Job: close the rear of a servo motor, carry its rear bearing and hold the angle sensor's board. z = 0 is the joint with the housing, and z points rearward.

The housing has a Ø75 bore, sealed by a 1.5 mm O-ring, and M4 threads at (-21, 36), (-36, -21), (21, -36), (36, 21). Its outline is an 80 mm square with corners cut back to ±25.5 at a 9 mm radius, for passing screws.

The bearing, 15 x 35 x 11, lies from z = -8.5 to 2.5. It must slide axially, pressed forward by a wave washer that works at 1.5 mm. Radial load is 223 N.

A winding board with a Ø47 hole ends at z = -8.1. A Ø11 hub turns on the axis from z = 4.5 to 12.5.

The sensor board's front is at z = 14.5, with three M2.5 screws on radius 14 at 30°, 150° and 270°. A sealed cover lands at z = 7, with four M3 screws on radius 33 at 45°.

Quantity: 20,000 yearly.

Posts, bosses and a bearing hub on one plate suit die-casting. I use A380, and turn the spigot and bearing seat in one chucking so that they share an axis.

The seat is Ø35.02, which lets the bearing slide. Its floor at z = 4 leaves the washer its 1.5 mm and a 3 mm web behind. The hub is Ø42 outside and reaches into the winding board's hole with 2.5 mm all round. The web's Ø14 hole clears the turning hub by 1.5.

Three cast posts rise 7.5 mm to the sensor board. Their tops are milled level, since they set the sensor's distance.

The cover's M3 holes are blind: bosses on the inner side reach z = -3.5, and the drill stops at -1.2, so no leak path runs along the threads. The spigot's groove squeezes its cord by 20%. Paint covers the outside, with the fits masked.

The model, in CadQuery:

```python
"""Rear bracket."""

import math
import cadquery as cq

FRAME = 80
FLANGE_T = 9
TIE_SCREWS = [(-21, 36), (-36, -21), (21, -36), (36, 21)]
REAR_BEARING, REAR_BEARING_AT = (15, 35, 11), 74.5  # 6202, floating
REAR_HUB_D = 42
SPIGOT_L, SPIGOT_BORE, SPIGOT_PLAY = 4.5, 68, 0.04
GROOVE_AT = 1.2
GROOVE_W = 2
GROOVE_DEPTH = 1.2
STOCK = 0.5
LEAD_IN = 0.5
HOUSING_L, FLAT_W, SCOOP_R, EDGE_R = 74, 51, 9, 1
STATOR_BORE = 75
BRACKET_AT, BRACKET_T = FLANGE_T + HOUSING_L, 7
BRACKET_WEB, SHAFT_HOLE = 3, 14
ENCODER_AT = 97.5
ENCODER_POSTS = (14, 3, 30)
COVER_SCREWS = 33
polar = lambda r, degrees: (r * math.cos(math.radians(degrees)), r * math.sin(math.radians(degrees)))
COVER_HOLES = [polar(COVER_SCREWS, 45 + 90 * k) for k in range(4)]
POSTS = [polar(ENCODER_POSTS[0], ENCODER_POSTS[2] + 360 / ENCODER_POSTS[1] * k) for k in range(ENCODER_POSTS[1])]


def section(points):
    """A closed outline; on the XZ plane its points are radius and z."""
    return cq.Sketch().polygon([*points, points[0]])


def turned(outline):
    """An outline of radius and z, revolved about the Z axis."""
    return cq.Workplane("XZ").placeSketch(outline).revolve(360, (0, 0, 0), (0, 1, 0))


def spigot(bore, face, way):
    """The turned outline from a joint face along its spigot, with the O-ring's groove."""
    r, root = (bore - SPIGOT_PLAY) / 2, bore / 2 - GROOVE_DEPTH
    along = [(r, 0), (r, GROOVE_AT), (root, GROOVE_AT), (root, GROOVE_AT + GROOVE_W), (r, GROOVE_AT + GROOVE_W), (r, SPIGOT_L - LEAD_IN), (r - LEAD_IN, SPIGOT_L)]
    return [(x, face + way * z) for x, z in along]


def housing_corners():
    """The extruded section: x and y of each corner."""
    quarter = [(FRAME / 2, FLAT_W / 2), (FLAT_W / 2, FLAT_W / 2), (FLAT_W / 2, FRAME / 2)]
    return [(x * c - y * s, x * s + y * c) for c, s in ((1, 0), (0, 1), (-1, 0), (0, -1)) for x, y in quarter]


def housing_section():
    return (
        section(housing_corners())
        .vertices("not(<X or >X or <Y or >Y)")
        .fillet(SCOOP_R)
        .reset()
        .vertices("<X or >X or <Y or >Y")
        .fillet(EDGE_R)
        .reset()
    )


REAR_HUB_FROM = REAR_BEARING_AT - BRACKET_AT - LEAD_IN
POCKET_FLOOR = BRACKET_T - BRACKET_WEB
POST_TOP = ENCODER_AT - BRACKET_AT


def bracket_casting():
    end, hub, seat = -SPIGOT_L - STOCK, REAR_HUB_FROM - STOCK, REAR_BEARING[1] / 2 - STOCK
    outline = (
        section([
            (STATOR_BORE / 2 + STOCK + 0.3, 0), (STATOR_BORE / 2 + STOCK, end), (SPIGOT_BORE / 2 + 1, end),
            (SPIGOT_BORE / 2 + 0.5, POCKET_FLOOR), (REAR_HUB_D / 2 + 0.5, POCKET_FLOOR),
            (REAR_HUB_D / 2, hub), (seat, hub), (seat - 0.6, POCKET_FLOOR - STOCK),
            (SHAFT_HOLE / 2 - STOCK, POCKET_FLOOR - STOCK), (SHAFT_HOLE / 2 - STOCK - 0.3, BRACKET_T),
            (STATOR_BORE / 2, BRACKET_T),
        ])
        .vertices(cq.selectors.BoxSelector((0, POCKET_FLOOR - 0.1, -1), (FRAME, POCKET_FLOOR + 0.1, 1)))
        .fillet(1)
        .reset()
    )
    cover_bosses = (
        cq.Workplane(origin=(0, 0, 1 - SPIGOT_L))
        .pushPoints(COVER_HOLES)
        .eachpoint(cq.Solid.makeCone(3, 3.4, POCKET_FLOOR + SPIGOT_L), True)
    )
    posts = (
        cq.Workplane(origin=(0, 0, BRACKET_T))
        .pushPoints(POSTS)
        .eachpoint(cq.Solid.makeCone(3.1, 2.7, POST_TOP + STOCK - BRACKET_T), True)
    )
    return (
        cq.Workplane(origin=(0, 0, -STOCK))
        .placeSketch(housing_section())
        .extrude(BRACKET_T + STOCK, taper=1.5)
        .cut(cq.Workplane().cylinder(40, SPIGOT_BORE / 2 + 2))
        .union(turned(outline))
        .union(cover_bosses)
        .union(posts)
    )


def bracket_bore():
    r = REAR_BEARING[1] / 2 + 0.01
    return [(r + LEAD_IN, REAR_HUB_FROM), (r, REAR_HUB_FROM + LEAD_IN), (r, POCKET_FLOOR), (SHAFT_HOLE / 2, POCKET_FLOOR), (SHAFT_HOLE / 2, BRACKET_T)]


far = FRAME
bracket = (
    bracket_casting()
    .cut(turned(section([(far, 0), *spigot(STATOR_BORE, 0, -1), (SPIGOT_BORE / 2 - 1, -SPIGOT_L), (SPIGOT_BORE / 2 - 1, -20), (far, -20)])))
    .cut(turned(section([(0, -20), (REAR_HUB_D / 2 + 1, -20), (REAR_HUB_D / 2 + 1, REAR_HUB_FROM), *bracket_bore(), (0, BRACKET_T)])))
)

# tie screws and cover screws, from the outer face
bracket = (
    bracket.copyWorkplane(cq.Workplane(origin=(0, 0, BRACKET_T)))
    .pushPoints(TIE_SCREWS)
    .hole(4.5)
    .pushPoints(COVER_HOLES)
    .hole(3, 7.2)
    .pushPoints(COVER_HOLES)
    .hole(2.5, 8.2)
)

# encoder posts, faced and drilled
bracket = (
    bracket.copyWorkplane(cq.Workplane(origin=(0, 0, POST_TOP)))
    .pushPoints(POSTS)
    .circle(4)
    .cutBlind(2)
    .pushPoints(POSTS)
    .hole(2.5, 5.5)
    .pushPoints(POSTS)
    .hole(2.05, 6.8)
)

result = bracket
```
